- Holds the small gearmotor that turns a camera head round its fixed neck.
- Datum: the neck's axis. Angles are counter-clockwise, seen from the gear side.
- Three M3 posts on a 33 mm radius at 15°, 135° and 255° carry the plate.
- Motor: axis 25.2 mm out at 315°, where its pinion meets a gear on the neck. It has a 7 mm pilot and two M2 threads 6 mm either side of its axis, square to the radius.
- A slip ring with a 24 mm flange sits on the axis, and its rotor and leads pass the plate.
- The plate goes in through an 80 mm bore.
- Load: 0.6 N m peak at the motor, 83 N at the teeth.
- Dry, nitrogen-filled room. 60 a year.

What matters here is the 25.2 mm between motor and neck, since it sets the gear's backlash. The motor's pilot hole is reamed to 7 mm. The post holes are 3.2 mm, so the M3 posts allow only 0.1 mm of shift.

A flat disc does the rest. It is 76 mm across and enters the 80 mm bore with 2 mm all round. A 28 mm centre hole passes the slip ring's rotor and leads, is wide enough for its flange too, and leaves 7.7 mm of metal to the motor's pilot.

The two motor screws are 12 mm apart, so 0.6 N m puts 50 N on each. In 2 mm sheet that is light work, and an M2 x 6 screw still has 4 mm in the motor.

The outline and the centre hole are laser-cut from 5052 sheet. The small holes are then drilled in a jig, because a laser edge is not good enough for a gear centre.

CAD program (build123d, mm):

```python
"""Motor plate. z = 0 is its gear side, and z points away from the gear."""

from math import cos, radians, sin
from build123d import *

CUT = Mode.SUBTRACT
CLEARANCE = {2: 2.4, 2.5: 2.9, 3: 3.4, 4: 4.5, 5: 5.5, 6: 6.6, 8: 9}
POST_R = 33
POST_PHASE = 15
HEAD_MODULE = 0.8
HEAD_TEETH = 45
HEAD_PINION = 18
PINION_STEP = HEAD_MODULE * (HEAD_TEETH + HEAD_PINION) / 2
HEAD_MOTOR_BOLTS = 6
HEAD_MOTOR_PILOT = 7
MOTOR_PLATE_T = 2
ROLL_MOTOR_ANGLE = 315
HEAD_BOARD_D = 76
POST_HOLE = 3.2


def polar(radius, angle):
    return radius * cos(radians(angle)), radius * sin(radians(angle))


def circle_of(radius, count, first=0):
    return [polar(radius, first + 360 * k / count) for k in range(count)]


def shifted(spots, u=0, v=0):
    return [(a + u, b + v) for a, b in spots]


def facing_fore(spots):
    """Turns spots as seen from the gear side into the plate's x and y, which are seen from the motor's side."""
    return [(y, -z) for y, z in spots]


POSTS = circle_of(POST_R, 3, POST_PHASE)
ROLL_MOTOR = polar(PINION_STEP, ROLL_MOTOR_ANGLE)
ROLL_MOTOR_SCREWS = shifted(circle_of(HEAD_MOTOR_BOLTS, 2, ROLL_MOTOR_ANGLE + 90), *ROLL_MOTOR)

with BuildPart() as plate:
    with BuildSketch():
        Circle(HEAD_BOARD_D / 2)
        Circle(14, mode=CUT)
        for spots, d in ((POSTS, POST_HOLE), ([ROLL_MOTOR], HEAD_MOTOR_PILOT), (ROLL_MOTOR_SCREWS, CLEARANCE[2])):
            with Locations(*facing_fore(spots)):
                Circle(d / 2, mode=CUT)
    extrude(amount=MOTOR_PLATE_T)

result = plate.part
```
